- A folding bellows covers the top of a gantry beam. Its rear hem needs a ledge to slide on as the heads move, at up to 20 m/min.
- The beam is a steel tube with outer corners of 16 mm radius. Datum: the top of its rear wall, at mid-length.
- The hem runs 25 mm above the datum. The folds lie between 10 and 38 mm behind the wall.
- Vertical M12 screws stand 860 mm to each side of the middle, 20 mm behind the wall. They are tightened from above with a straight driver.
- Load: only the bellows' own weight and drag.
- 120 a year, in damp air with stone dust.

The ledge has to stand higher than the beam it hangs on, so an angle with a long leg suits: 40 x 60 x 4, in S235. The 40 mm leg lies on top, 1 mm under the hem, and reaches just past the folds at 38.

The 60 mm leg goes down the beam's rear wall and overlaps it by 36 mm. The first 16 of these face the tube's rounded corner, so 20 mm lies on flat wall for the weld. A 40 mm leg would end where the corner's radius does and touch no flat at all.

It is 1660 long. Its ends at 830 leave 21 mm to the heads of the M12 screws, so the driver comes straight down. Beyond that the hem runs unsupported for a short way, which the light cloth allows. The piece has no holes. Rolled angle of 60 x 40 starts at 5 mm thick, so this one is folded from 4 mm sheet. With an inner radius of 4 the bend is 8 outside, and the top is flat before the folds begin at 10; the program draws the corner square.

The part in FreeCAD (millimetres):

```python
"""Beam rear lip. It ends short of the beam's bolts, so that a straight driver reaches them.

Drawn upside down: z points down and y to the rear. The origin is on the heel at mid-length, 24 mm above the datum.
"""

import FreeCAD as App
import Part
from FreeCAD import Vector

REAR_LIP = (40, 60, 4)
X_TRAY_HALF = 830


def length_of(section, length):
    """A section drawn along x, half to each side."""
    solid = section.extrude(Vector(length, 0, 0))
    return solid.translated(Vector(-length / 2, 0, 0))


def angle_section(wide, high, wall):
    points = [(0, 0), (wide, 0), (wide, wall), (wall, wall), (wall, high), (0, high)]
    corners = [Vector(0, y, z) for y, z in points]
    return Part.Face(Part.makePolygon(corners + corners[:1]))


section = angle_section(*REAR_LIP)
length = 2 * X_TRAY_HALF

result = length_of(section, length)
Part.show(result)
```
